This part joins the head of a manual bar bender to its post. Measured from the lever's hinge axis, with x along the head, three M10 fasteners come down at (152, 0) and (78.6, ±53.4) mm, each through a 25 mm round spacer on top and with a 20 mm washer and nut below. The post, a 70 mm square steel tube centred at (90, 0), is welded to the underside with a 5 mm fillet all round, and a heave on the lever twists the joint with about 460 N m. The workshop is damp, 3,000 are made a year, and weight counts because one person carries the machine.

Three fastener points and a square post set the outline: a triangle with clipped corners, laser cut from 6 mm S235. A full rectangle round the same points would only add weight.

Each fastener centre lies about 16 mm from the nearest edge, so the 25 mm spacers and 20 mm washers sit wholly on the plate. Round the post at least 10 mm of plate is left for the 5 mm fillet. The washers of the two side fasteners stay 8 mm from the post's wall, clear of the weld.

The holes are 11 mm, normal clearance for M10, which takes up small errors between the welded head and the welded stand. The six corners are rounded to 4 mm so that they don't cut hands and so that paint holds on them.

The model, in build123d:

```python
"""Top plate."""

from build123d import *

PLATE_T = 6
TOP_SIDE, TOP_CORNER_R = [(44, 50), (78, 72), (168, 24)], 4  # the top plate's corners on one side
RING_OD, RING_ID = 215, 165
RING_PITCH, RING_STEPS = 16.2, 8  # degrees; stop holes to each side of the middle one in the head's index ring, which is centred on the hinge axis; the side fasteners sit one pitch beyond the last
BOLT_HOLE = 11
BOLT_X = 152
RING_R = (RING_OD + RING_ID) / 4
RING_PLACES = [Vector(-RING_R, 0).rotate(Axis.Z, i * RING_PITCH) for i in range(-RING_STEPS - 1, RING_STEPS + 2)]
SCREWS = [(p.X, p.Y) for p in (RING_PLACES[0], RING_PLACES[-1])]
MOUNTS = [*SCREWS, (BOLT_X, 0)]

with BuildPart() as plate:
    with BuildSketch() as outline:
        Polygon(*[(x, -y) for x, y in TOP_SIDE], *reversed(TOP_SIDE), align=None)
        fillet(outline.vertices(), TOP_CORNER_R)
    extrude(amount=PLATE_T)
    with Locations(*MOUNTS):
        Hole(BOLT_HOLE / 2)

result = plate.part
```
